The outside of a toy robot's wheel should look like a bright spoked rim against a dark hub, and this part also keeps the tyre from sliding off outward. From the tyre's inner face, the grey ABS hub offers a flat ring at 8.0 mm, 25.2 to 27.6 mm in diameter, and a central nose of 5.2 mm with a flat 2.0 mm from the axis, which rises from a web at 5.0 mm to 7.7 mm. The tyre's bore is 28.7 mm from 8.0 mm out to its outer face at 10 mm, and nothing should stand proud of that face. It sees knocks and fingers but no drive torque, and 40,000 are wanted yearly.

A separate disc lets me paint the spokes silver while the hub behind stays dark. It is moulded in ABS, like the hub, so solvent cement joins the two. The back is masked from paint for that reason.

The disc is 28.6 mm across and seats on the hub's ring at 8.0 mm, where its edge becomes the tyre's outer flange. A boss at the back has a D-socket with 0.1 mm of play round the nose, which centres and clocks the disc. The boss stops 0.4 mm short of the web, so the ring always seats first.

Five windows leave spokes 3 mm wide at the back. Their walls lean 6°, which frees them from the mould and opens them to the light. A groove runs along each spoke into the dished middle, leaving 1.3 mm of plastic under it. The rim ends level with the tyre's face, and the centre button 0.1 mm below it.

The model, in build123d:

```python
"""Spoke cap."""

import math
from build123d import *

DRAFT = 1.0
ROOT_R = 0.4
HIGH = (Align.CENTER, Align.CENTER, Align.MAX)
TYRE_W = 10.0
RIM_D = 28.6
BARREL_W = 8.0
NOSE_D = 5.2
NOSE_FLAT = 2.0
NOSE_PLAY = 0.2
SPOKES, SPOKE_W, SPOKE_ANGLE, SPOKE_EDGE = 5, 3.0, -10, 0.9
WINDOW_R, WINDOW_ROOT_R, WINDOW_DRAFT = 12.5, 3.6, 6
LIP_R, DISH_Z, DISH_R, CROWN_R = 13.2, 9.3, 4.5, 7.5
BUTTON_D, LUG_D, LUG_R, LUG_DEPTH = 3.2, 1.5, 3.2, 0.4
CAP_SOCKET_D, CAP_SOCKET_Z = 7.6, 5.4


def lean(height, angle=DRAFT):
    return height * math.tan(math.radians(angle))


def d_section(d, flat):
    """A circle with one flat, that far from its centre."""
    with BuildSketch() as section:
        Circle(d / 2)
        with Locations((0, flat)):
            Rectangle(d, d, align=(Align.CENTER, Align.MIN), mode=Mode.SUBTRACT)
    return section.sketch


def spoke_windows(grown=0.0):
    """The five openings between the spokes, each with a round root."""
    half = math.radians(180 / SPOKES)
    root, side = WINDOW_ROOT_R + grown, SPOKE_W / 2 - grown
    centre = (root + side) / math.sin(half)
    tangent = (centre - root * math.sin(half), root * math.cos(half))
    reach = WINDOW_R + grown
    along = math.sqrt(reach**2 - side**2)
    tip = (along * math.cos(half) + side * math.sin(half), along * math.sin(half) - side * math.cos(half))
    with BuildSketch() as window:
        with BuildLine():
            ThreePointArc(tangent, (centre - root, 0), (tangent[0], -tangent[1]))
            Line((tangent[0], -tangent[1]), (tip[0], -tip[1]))
            ThreePointArc((tip[0], -tip[1]), (reach, 0), tip)
            Line(tip, tangent)
        make_face()
        fillet(window.vertices().group_by(Axis.X)[-1], 0.6)
    with BuildSketch() as windows:
        with PolarLocations(0, SPOKES, SPOKE_ANGLE + 180 / SPOKES):
            add(window.sketch)
    return windows.sketch


rim, step = RIM_D / 2, DISH_Z + 0.15
with BuildPart() as cap:
    with BuildSketch(Plane.XZ) as section:
        with BuildLine():
            Polyline((DISH_R, DISH_Z), (BUTTON_D / 2, DISH_Z), (BUTTON_D / 2 - 0.3, TYRE_W - 0.1), (0, TYRE_W - 0.1), (0, CAP_SOCKET_Z),
                     (CAP_SOCKET_D / 2 - lean(BARREL_W - CAP_SOCKET_Z), CAP_SOCKET_Z), (CAP_SOCKET_D / 2, BARREL_W), (rim, BARREL_W),
                     (rim - lean(TYRE_W - BARREL_W), TYRE_W), (LIP_R, TYRE_W), (LIP_R - 0.1, step))
            ThreePointArc((LIP_R - 0.1, step), (CROWN_R, TYRE_W), (DISH_R, DISH_Z + 0.5))
            Line((DISH_R, DISH_Z + 0.5), (DISH_R, DISH_Z))
        make_face()
        fillet(section.vertices().filter_by(lambda v: v.X > LIP_R - 0.05 and v.Y > step), 0.3)
        fillet(section.vertices().filter_by(lambda v: abs(v.Y - BARREL_W) < 0.01 and v.X < WINDOW_R), ROOT_R)
    revolve(axis=Axis.Z)
    # A groove along each spoke runs into the dished middle
    with BuildSketch(Plane.XY.offset(DISH_Z)):
        Circle(WINDOW_R - SPOKE_EDGE / 2)
        add(spoke_windows(SPOKE_EDGE), mode=Mode.SUBTRACT)
        Circle(LUG_R, mode=Mode.SUBTRACT)
    extrude(amount=TYRE_W - DISH_Z + 1, mode=Mode.SUBTRACT)
    with BuildSketch(Plane.XY.offset(BARREL_W)):
        add(spoke_windows())
    extrude(amount=TYRE_W - BARREL_W + 0.5, taper=-WINDOW_DRAFT, mode=Mode.SUBTRACT)
    with Locations((0, 0, DISH_Z)), PolarLocations(LUG_R, SPOKES, SPOKE_ANGLE):
        Cylinder(LUG_D / 2, LUG_DEPTH, align=HIGH, mode=Mode.SUBTRACT)
    # The socket that is cemented on the hub's nose
    with BuildSketch(Plane.XY.offset(CAP_SOCKET_Z)):
        add(d_section(NOSE_D + NOSE_PLAY, NOSE_FLAT + NOSE_PLAY / 2))
    extrude(amount=BARREL_W - CAP_SOCKET_Z, mode=Mode.SUBTRACT)
    chamfer(cap.faces().sort_by(Axis.Z)[0].inner_wires()[0].edges(), 0.3)

result = cap.part
```
